- Seals the lead where it leaves a servo's case, and keeps the wires from chafing and sharp bends.
- Datum: inner face of the case wall, on the lead's centre line.
- Wall: 1.75 mm thick at the lead. Its inner face is flat for 1.9 mm either side of the lead's centre line, then curves inwards at a radius of 2.6 mm: by 0.18 mm at the notch's edges, and by 0.69 mm at 3.7 mm from the centre line.
- Opening: 5.8 mm wide and 3.0 mm high, centred on the lead. It is a notch in the lower case half; the flat edge of the upper half closes the outer 0.95 mm of it from above.
- Lead: three PVC-covered cores of 1.3 mm, side by side.
- It must stay put when someone tugs the lead, in or out.
- Dripping water and solids of 1 mm and up, to IP42; some grease, -10 to 50 °C.
- Threaded on the lead before the case is closed. 1,500 a year.

Closing the case can do the sealing. The body is 3.5 mm high in a 3.0 mm opening and 6.0 mm wide in a 5.8 mm one, so the two halves squeeze it against the wall and onto the cores.

Nitrile rubber stands grease and springs back. The piece is compression moulded, with a loose core for the lead's slot.

The slot is 3.9 x 1.1 mm for three cores of 1.3 mm in a row, 0.2 mm tight in height even before the case closes.

A 7.4 mm wide flange on each side of the wall overlaps the notch by 0.8 mm at each edge and takes a tug either way. The flanges are no higher than the body, so that the grommet can drop straight into the notch. The outer one is flat and 0.9 mm thick. A flat inner one would not go in: the wall curves inwards there, and the flange's edges would run up to 0.69 mm into the aluminium. So the inner flange is 1.6 mm thick, with its wall side cut back beside the notch to follow the curve; that leaves 0.9 mm of rubber at its edges. A soft nose runs 3.5 mm out from the wall and spreads the bend in the lead.

The model, in build123d:

```python
"""Grommet. From the inner face of the wall; drawn free, before the case squeezes it round the lead"""

from build123d import *

LENGTH = 40.6
ROOM_X = 19.35
LIP_T = 0.8
LEAD_D = 1.3
GROMMET_W, GROMMET_H, GROMMET_FLANGE_W, GROMMET_FLANGE_T, GROMMET_NOSE = 5.8, 3, 7.4, 0.9, 3.5
GROMMET_SQUEEZE, LEAD_GRIP = 0.5, 0.2
GROMMET_GROOVE = LENGTH / 2 - ROOM_X + LIP_T
INNER_FLANGE_T = 1.6
WALL_FLAT, WALL_R = 1.94, 2.6  # the wall's inner face: flat this far either side of the lead, then curved inwards

with BuildPart() as grommet:
    with BuildSketch():
        # Inner flange, cut back to the wall's curve; the body then fills the notch up to it
        with Locations((-INNER_FLANGE_T / 2, 0)):
            Rectangle(INNER_FLANGE_T, GROMMET_FLANGE_W)
        with Locations((-LENGTH / 2, 0)):
            RectangleRounded(LENGTH, 2 * (WALL_FLAT + WALL_R), WALL_R, mode=Mode.INTERSECT)
        with Locations((GROMMET_GROOVE - INNER_FLANGE_T / 2, 0)):
            Rectangle(2 * GROMMET_GROOVE + INNER_FLANGE_T, GROMMET_W + LEAD_GRIP)
        with Locations((GROMMET_GROOVE + GROMMET_FLANGE_T / 2, 0)):
            Rectangle(GROMMET_FLANGE_T, GROMMET_FLANGE_W)
        with Locations((GROMMET_GROOVE + GROMMET_NOSE / 2, 0)):
            RectangleRounded(GROMMET_NOSE, GROMMET_W, 0.5)
    extrude(amount=(GROMMET_H + GROMMET_SQUEEZE) / 2, both=True)
    with BuildSketch(Plane.YZ):
        SlotOverall(3 * LEAD_D, LEAD_D - LEAD_GRIP)
    extrude(amount=LENGTH, both=True, mode=Mode.SUBTRACT)

result = grommet.part
```
